Under the upper arm of a plate-moving robot, a cover must hide the frame and the lift carriage that holds it, 150 a year, wiped with ethanol. With x outward from the main axis and z from the frame's underside, the frame has M3 threads at x 55 and −42, y ±30, and a screw for the top cover enters from below at x 140, y 0; the top cover ends at z 7, with sides tangent to circles of radius 56 mm at x −80 and 37 mm at x 216; from x 202 outward the frame widens to that outline and stays bare, as the arm's nose; and the carriage hangs down to z −31 between x −62 and −70, and reaches back to its rail within 24 mm of the centre. The column's front is at x −75, an elbow disc of 36.5 mm radius turns at x 216 between z −1 and −7, and the forearm folds beneath as far as x −18, with its top at z −7.5.

Only the carriage needs depth. A cover as deep as that along the whole arm would block the forearm, so this one has two levels, cast in polyurethane in a soft tool and painted.

- **Shallow part:** the 2 mm floor lies against the frame and stays 5.5 mm above the forearm.
- **Deep root:** from x −72 to −22 it goes down to z −35. That leaves 2 mm under the carriage and 4 mm to the folded forearm's end.
- **Rear:** a 54 mm wide opening lets the carriage reach its rail, and the wall stays 3 mm from the column.
- **Elbow:** the floor is cut back to a 38 mm radius, 1.5 mm clear of the disc.
- **Screws:** in the root, two 10 mm bosses rise to the frame. Their bores let short M3 × 8 screws clamp just 2 mm of plastic.

The sides rise to z 7 and continue the top cover's outline. All hollows and bores open up or down, along the tool's pull.

CAD program (CadQuery, mm):

```python
"""Arm belly."""

import math
import cadquery as cq

UPPER_L = 216
CHANNEL = 27
ROOT_X = -72
ROOT_R = 56
ELBOW_R = 37
NOSE_X = 202
FRAME_X = -62
SEAM = 7
WALL = 2
COVER_POST = [(140, 0)]

BELLY_HOLES = [(x, y) for x in (55, -42) for y in (-30, 30)]


def block(x0, x1, y0, y1, z0, z1):
    return cq.Workplane("XY", origin=(x0, y0, z0)).box(x1 - x0, y1 - y0, z1 - z0, centered=False)


def posts(points, d, start, end):
    return cq.Workplane("XY", origin=(0, 0, start)).pushPoints(points).circle(d / 2).extrude(end - start)


def arm(inset, x0, x1, z0, z1):
    """A length of the arm, between the straight flanks that touch the root and elbow circles."""
    root = ROOT_X - 8
    lean = math.asin((ROOT_R - ELBOW_R) / (UPPER_L - root))
    y0, y1 = [(ROOT_R - inset - (x - root) * math.sin(lean)) / math.cos(lean) for x in (x0, x1)]
    return (
        cq.Workplane("XY", origin=(0, 0, z0))
        .polyline([(x0, -y0), (x1, -y1), (x1, y1), (x0, y0)])
        .close()
        .extrude(z1 - z0)
    )


belly = (
    arm(0, ROOT_X, NOSE_X - 0.8, -WALL, SEAM)
    .union(arm(0, ROOT_X, -22, -35, 0))  # the deep root
    .faces("<Z")
    .edges()
    .fillet(1.5)
    .cut(arm(WALL, ROOT_X + 1.7, NOSE_X, 0, SEAM))
    .cut(arm(WALL, ROOT_X + 1.7, -22 - WALL, WALL - 35, WALL))
    .cut(block(ROOT_X, FRAME_X, -CHANNEL, CHANNEL, WALL - 35, SEAM))
    .cut(posts([(UPPER_L, 0)], 2 * ELBOW_R + 2, -WALL, 0))
    .union(posts(BELLY_HOLES[2:], 10, WALL - 35, 0))
    .cut(posts(BELLY_HOLES + COVER_POST, 3.4, -WALL, 0))
    .cut(posts(BELLY_HOLES[2:], 6.2, -35, -WALL))
)

result = belly
```
